Wanted: a seal between a robot joint's housing and its plastic cap, against dust and splashes (IP54).

- Housing rim: the end of a round barrel, 116 mm outside and about 109 mm inside, cut off on a plane that is tilted 23° from square to the barrel's axis.
- Cap: its flat underside is parallel to the rim and bears from about 111 to 116 mm, seen along the axis.
- Gap: 1.0 mm. The cap stands on posts, so its screws can't close the gap further.
- The painted rim and the moulded cap aren't perfectly flat.
- The cap comes off for service, and the seal must go back by hand.
- Three in each arm, 18,000 a year.

A round barrel cut 23° off square has an elliptical rim, so a round ring would not follow it. The gasket's outline is an ellipse of 125.4 × 115.4 mm: the short axis is the barrel less 0.3 mm a side, and the long one is that divided by cos 23°. The inner ellipse is made the same way, which gives a band 3.1 mm wide seen along the axis.

The posts fix the gap, so the free thickness alone sets the squeeze. Sheet of 1.5 mm is pressed to 1.0 mm, by a third. That takes up an uneven rim, while a solid rubber of that thickness would push the plastic cap off its seat.

Closed-cell foam keeps water from soaking through. The gasket is flat and of even thickness, so it is die-cut from sheet and needs no mould.

The part in CadQuery (millimetres):

```python
"""Large cap gasket."""

from math import cos, radians
import cadquery as cq

EDGE = 0.3
RIM_SLOPE = 23
GASKET_FREE = 1.5
GASKET_WIDTH = 3.1
LARGE_R = 58


def gasket_axes(cap_r):
    """Half axes of the gasket's outer and inner ellipse."""
    return [(r / cos(radians(RIM_SLOPE)), r) for r in (cap_r - EDGE, cap_r - EDGE - GASKET_WIDTH)]


outer, inner = gasket_axes(LARGE_R)

result = cq.Workplane("XY").ellipse(*outer).ellipse(*inner).extrude(GASKET_FREE)
```
